Behind a sputter target sit two magnets of opposite polarity: a ring 48 × 44 × 4 and a disc 18 × 4, both on one axis. Their rear poles need a magnetic link, which also holds them in place by attraction.

It lies at the bottom of a round pocket, 48.2 across, in a copper cathode. Behind the magnets up to 4 mm of depth is available. Two M3 screws, on a 24 circle, pass through into the copper. Reckon with 1 T leaving the disc magnet's pole.

The pocket is evacuated in use, and filled with room air whenever the chamber is opened. The cathode stays under 70 °C. 150 a year.

The link must carry the disc magnet's flux outward without saturating. The narrowest place is a cylinder round that magnet: π × 18 × 3 = 170 mm² at 3 mm thickness. The pole has 254 mm², so 1 T there becomes 1.5 T in the steel, under the 2 T or so where mild steel saturates. At 2 mm it would be 2.2 T.

So the yoke is a plain S235 disc, 48 mm across and 3 thick, turned from bar. It covers the ring magnet's full face and drops into the pocket with 0.1 mm all round. A 0.5 mm chamfer on one rim clears the corner of the pocket's floor.

The two 3.4 mm holes lie between the magnets, and the path past them is still wider than at the disc magnet's edge. Electroless nickel, 10 µm, keeps rust out of the vacuum.

The model, in CadQuery:

```python
"""Yoke."""

import cadquery as cq

CLEAR = {3: 3.4, 4: 4.5, 5: 5.5, 8: 8.5}
EDGE = 0.5  # the usual chamfer of turned pieces

MAGNET_D = 48
YOKE_T = 3
YOKE_SCREWS = [(24 / 2, 0), (-24 / 2, 0)]

yoke = (
    cq.Workplane("XY")
    .circle(MAGNET_D / 2)
    .extrude(YOKE_T)
    .faces(">Z")
    .edges()
    .chamfer(EDGE)
    .faces(">Z")
    .workplane(origin=(0, 0, YOKE_T))
    .pushPoints(YOKE_SCREWS)
    .hole(CLEAR[3])
)

result = yoke
```
